On a folding spraying drone, this part joins a rotor arm to its hinge. The arm is a carbon tube, 30 mm outside and 27 mm inside, with a 4 mm rivet through its top 27.5 mm from its end. Take as datum the tube's axis where it meets the bracket's upright face. The 6 mm hinge pin lies 13 mm out and 35 mm below, through a 21 mm wide tongue with a 1.6 mm friction lining on each side; springs squeeze the joint with 1.8 kN. The tongue's nose, 17 mm from the pin, must stop the arm at 76 degrees down. In flight, 125 N lifts the tube 410 mm outside the pin, and the bracket's face, 40 mm wide and reaching 17.5 mm above the axis, stops it. A 16 mm wide latch hook drops 6.7 mm outside that face, between 28 and 23 mm above the axis. Power and signal leads pass through a 27 mm rubber bush. Yearly need: 1,200, without costly tooling.

Thrust puts 125 N x 0.41 m = 51 N m on the joint. The socket's flat back takes it against the bracket, so the latch never sees it. I mill the part from 6061-T6; a casting die isn't worth its price at this number.

Two cheeks straddle the tongue in a 24.3 mm slot: tongue, two linings and 0.1 mm of play. The slot's roof lies 17 mm above the pin, so it lands on the tongue's nose at 76 degrees.

The tube sits 55 mm deep in a 30 mm bore and ends on a shoulder, where the bore narrows to 27 mm for the bush and leads. A 1.5 mm slit underneath and two M4 screws clamp it, and a hole on top takes the rivet. The back runs up into a lip 6.5 mm thick and 18 mm wide, which leaves the hook 0.2 mm of play. Shallow pockets in the cheeks save weight.

The model, in CadQuery:

```python
"""Arm socket."""

import cadquery as cq

SIDES = (-1, 1)
CLEAR = {3: 3.4, 4: 4.5, 5: 5.5, 6: 6.6}  # clearance holes, ISO 273 medium
LEAD_IN, EDGE_BREAK = 0.5, 0.3
FACE_R = 227
TONGUE_W = 21
HINGE_R, HINGE_Z, HINGE_D = 240, 466, 6
HINGE_WASHER, HINGE_PLAY = (6.4, 18, 1.6), 0.1  # friction lining on both sides of the tongue
ARM_Z = 501
ARM_D, ARM_BORE = 30, 27
SOCKET_L, SOCKET_W, SOCKET_TOP, SOCKET_ROUND = 71, 35, 17.5, 15
SOCKET_UNDER = 18
GUSSET, GUSSET_ROUND = [(9, -45), (SOCKET_L, -23)], 8
CHEEK_GAP, CHEEK_SLOT = TONGUE_W + 2 * HINGE_WASHER[2] + HINGE_PLAY, 38
CHEEK_POCKET, CHEEK_POCKET_ROUND = [(4, -8), (20, -27), (56, -8)], 2.5
CHEEK_POCKET_DEPTH = 2.5
SEAM_X, SEAM_DEPTH = 61, 0.5  # sets off the collar at the outer end
GRIP = 55  # length of tube held in the socket
RIVET_HOLE = 4.1
SLIT = 1.5
SLIT_SAW, SLIT_END = 80, (35, -53)  # the saw, and where its centre stops
PINCH_X, PINCH_Z, PINCH_SINK = (47, 61), -20, 4.5
LIP_T, LIP_Z, LIP_W = 6.5, 528.5, 18

HINGE_X = HINGE_R - FACE_R


def socket_barrel(x, length, inset=0):
    half, top, corner = SOCKET_W / 2 - inset, SOCKET_TOP - inset, SOCKET_ROUND - inset
    return (
        cq.Workplane("YZ", origin=(x, 0, 0))
        .polyline([(-half, -60), (half, -60), (half, top), (-half, top)])
        .close()
        .extrude(length)
        .edges("|X")
        .edges(">Z")
        .fillet(corner)
    )


half, lip, pivot = SOCKET_W / 2, LIP_Z - ARM_Z, HINGE_Z - ARM_Z
socket = (
    cq.Workplane("XZ")
    .polyline([(0, lip), (0, pivot), *GUSSET, (SOCKET_L, lip)])
    .close()
    .extrude(half, both=True)
    .edges("|Y")
    .edges("<Z")
    .fillet(GUSSET_ROUND)
)

for x, length, inset in ((LIP_T, SOCKET_L, 0), (SEAM_X, SLIT, SEAM_DEPTH)):
    around = cq.Workplane("YZ", origin=(x, 0, 0)).rect(60, 80).extrude(length)
    socket = socket.cut(around.cut(socket_barrel(x, length, inset)))

for s in SIDES:  # the back narrows to the lip that the latch hooks over
    socket = socket.cut(
        cq.Workplane("YZ")
        .polyline([(s * half, SOCKET_TOP), (s * half, lip), (s * LIP_W / 2, lip)])
        .close()
        .extrude(LIP_T)
    )

socket = socket.cut(
    cq.Workplane("XY", origin=(0, 0, -SOCKET_UNDER))
    .rect(2 * CHEEK_SLOT, CHEEK_GAP)
    .extrude(-40)
    .edges("|Z")
    .fillet(5.5)
)

socket = (
    socket.copyWorkplane(cq.Workplane("YZ", origin=(SOCKET_L, 0, 0)))
    .cskHole(ARM_D, ARM_D + 2 * LEAD_IN, 90, GRIP)
    .copyWorkplane(cq.Workplane("YZ", origin=(SOCKET_L, 0, 0)))
    .hole(ARM_BORE)
)

socket = socket.cut(
    cq.Workplane("XZ")
    .center(SLIT_END[0] + SOCKET_L / 2, SLIT_END[1])
    .slot2D(SOCKET_L + SLIT_SAW, SLIT_SAW)
    .extrude(SLIT / 2, both=True)
)

for s in SIDES:
    socket = socket.cut(
        cq.Workplane("XZ", origin=(0, s * half, 0))
        .polyline(CHEEK_POCKET)
        .close()
        .extrude(s * CHEEK_POCKET_DEPTH)
        .edges("|Y")
        .fillet(CHEEK_POCKET_ROUND)
    )

side = cq.Workplane("XZ", origin=(0, -half, 0))
pinch = [(x, PINCH_Z) for x in PINCH_X]
socket = (
    socket.copyWorkplane(side)
    .pushPoints([(HINGE_X, pivot)])
    .cskHole(HINGE_D, HINGE_D + 2 * EDGE_BREAK, 90)
    .copyWorkplane(side)
    .pushPoints(pinch)
    .hole(4)
    .copyWorkplane(side)
    .pushPoints(pinch)
    .cboreHole(CLEAR[4], 8, PINCH_SINK, half)
    .copyWorkplane(cq.Workplane("XY", origin=(SOCKET_L - GRIP / 2, 0, SOCKET_TOP)))
    .hole(RIVET_HOLE, SOCKET_TOP)
)

result = socket
```
